In a robot's wrist, this part joins the last motor to its reducer and to the wrist body. The datum is the body's front face; forward is plus.

- Body: 96 × 84 face, 60 bore, six M4 threads on a 73 circle, one on the horizontal centreline.
- Motor, inside the bore: flange face at −3, 30 spigot 2.5 long, four M4 screws on a 46 circle at 45°. The shaft passes through, and the motor has its own seal on it.
- Reducer: seat at +12, 84 across; 54 spigot reaching 3 back; six M4 holes in line with the body's. Its back is open, and its seat has its own sealing ring.
- Motor and reducer must share one axis.
- The reducer's grease must not reach the motor. New grease goes in at the top, old grease out below.
- Torque 33 N m and a bending moment of 57 N m at their peaks.
- Outside diameter at most 95. One per robot, 100 a year.

Three concentric seats decide this part: 60 for the body, 30 for the motor and 54 for the reducer. Turning makes them true to each other, so it is turned from 6061 bar.

The flange is 84 across and 12 thick, with a 3 mm spigot behind that fits the body's bore and carries the motor's face. Six plain holes on the 73 circle let long screws clamp reducer, adapter and body together; the motor has four blind threads of its own, so grease can't leak along them.

An O-ring groove, 33 inside and 1.6 deep, in the motor's face shuts the grease in round the spigot; along the shaft the motor's own seal does. The reducer brings its own ring, so the front face stays plain.

Two 3 mm ways run in from the rim, at top and bottom, 5.5 from the body's face. Each starts in an M6 thread, for a nipple above and a drain plug below. They pass midway between the clamping screws.

CAD program (FreeCAD, mm):

```python
"""Motor adapter. With an O-ring on each face it shuts reducer 6's grease room; grease goes in at the top and leaves by the plug below."""

import math

import FreeCAD as App
import Part
from FreeCAD import Vector

PLAY = 0.04
PITCH = {3: 0.5, 4: 0.7, 5: 0.8, 6: 1, 8: 1.25, 10: 1.5, 12: 1.75}
CORE = {3: 2.5, 4: 3.3, 5: 4.2, 6: 5, 8: 6.8, 10: 8.5, 12: 10.2}
CLEAR = {3: 3.4, 4: 4.5, 5: 5.5, 6: 6.6, 8: 9, 10: 11, 12: 13.5}
GROOVE_DEEP = 1.6
GROOVE_WIDE = 2.8
BODY_BORE = 60
NOSE_D = 84
ADAPTER_T = 12
ADAPTER_SPIGOT = 3
TWIST_GREASE_Z, TWIST_GREASE_D = 5.5, 3  # the ways from the adapter's nipple and to its drain plug

MOTOR_6_SPIGOT_D = 30
MOTOR_6_CIRCLE = 46
REDUCER_6_STEP_D = 54
OVERRUN = 1  # the radial drills start this far outside the round nose

UP = Vector(0, 0, 1)
DOWN = Vector(0, 0, -1)


def drill(mouths, way, d, depth):
    """Cutters for like holes. Their mouths look out along way."""
    return [Part.makeCylinder(d / 2, depth, mouth, -way) for mouth in mouths]


def clear(mouths, way, m, depth):
    return drill(mouths, way, CLEAR[m], depth)


def tapped(mouths, way, m, depth):
    """A blind thread's drill goes three pitches deeper."""
    return drill(mouths, way, m, depth) + drill(mouths, way, CORE[m], depth + 3 * PITCH[m])


def circle_of(d, count, start=0, z=0):
    angles = [math.radians(start + 360 * k / count) for k in range(count)]
    return [Vector(d / 2 * math.cos(a), d / 2 * math.sin(a), z) for a in angles]


def chamfered(profile):
    """A half section's corners (diameter, z, chamfer if any) as points on the XZ plane."""
    points, out = [Vector(p[0] / 2, 0, p[1]) for p in profile], []
    for k, (corner, p) in enumerate(zip(profile, points)):
        near = (points[k - 1], points[(k + 1) % len(points)])
        out += [p + (q - p).normalize() * corner[2] for q in near] if len(corner) > 2 else [p]
    return out


def turn(profile):
    """Revolves a half section about the z axis."""
    points = chamfered(profile)
    section = Part.Face(Part.makePolygon(points + points[:1]))
    return section.revolve(Vector(0, 0, 0), UP, 360)


def face_groove(d, level, way):
    """The cutter of an O-ring's groove, from that diameter outward, in a face that looks up (way 1) or down (-1)."""
    floor = level - way * GROOVE_DEEP
    return turn([(d, level), (d + 2 * GROOVE_WIDE, level), (d + 2 * GROOVE_WIDE, floor), (d, floor)])


CASE_6_SPOTS = circle_of(73, 6, z=ADAPTER_T)
MOTOR_6_SPOTS = circle_of(MOTOR_6_CIRCLE, 4, 45, -ADAPTER_SPIGOT)
ADAPTER_PROFILE = [(MOTOR_6_SPIGOT_D, -ADAPTER_SPIGOT, 0.5), (BODY_BORE - PLAY, -ADAPTER_SPIGOT, 0.5), (BODY_BORE - PLAY, 0), (NOSE_D, 0, 0.5), (NOSE_D, ADAPTER_T, 0.5),
                   (REDUCER_6_STEP_D, ADAPTER_T, 0.5), (REDUCER_6_STEP_D, ADAPTER_T - 3.5), (MOTOR_6_SPIGOT_D, ADAPTER_T - 3.5, 0.5)]
ADAPTER_HOLES = clear(CASE_6_SPOTS, UP, 4, ADAPTER_T) + tapped(MOTOR_6_SPOTS, DOWN, 4, 7.6)
ADAPTER_WAYS = []
ADAPTER_PORTS = []
for way in (Vector(0, 1, 0), Vector(0, -1, 0)):
    mouth = way * (NOSE_D / 2 + OVERRUN) + Vector(0, 0, TWIST_GREASE_Z)
    ADAPTER_WAYS += drill([mouth], way, TWIST_GREASE_D, (NOSE_D - MOTOR_6_SPIGOT_D) / 2 + 1 + OVERRUN)
    ADAPTER_PORTS += tapped([mouth], way, 6, 7.5 + OVERRUN)
MOTOR_6_GROOVE = MOTOR_6_SPIGOT_D + 3

adapter = turn(ADAPTER_PROFILE)
adapter = adapter.cut(face_groove(MOTOR_6_GROOVE, -ADAPTER_SPIGOT, -1))
for cutter in ADAPTER_HOLES + ADAPTER_WAYS + ADAPTER_PORTS:
    adapter = adapter.cut(cutter)

result = adapter.removeSplitter()
Part.show(result)
```
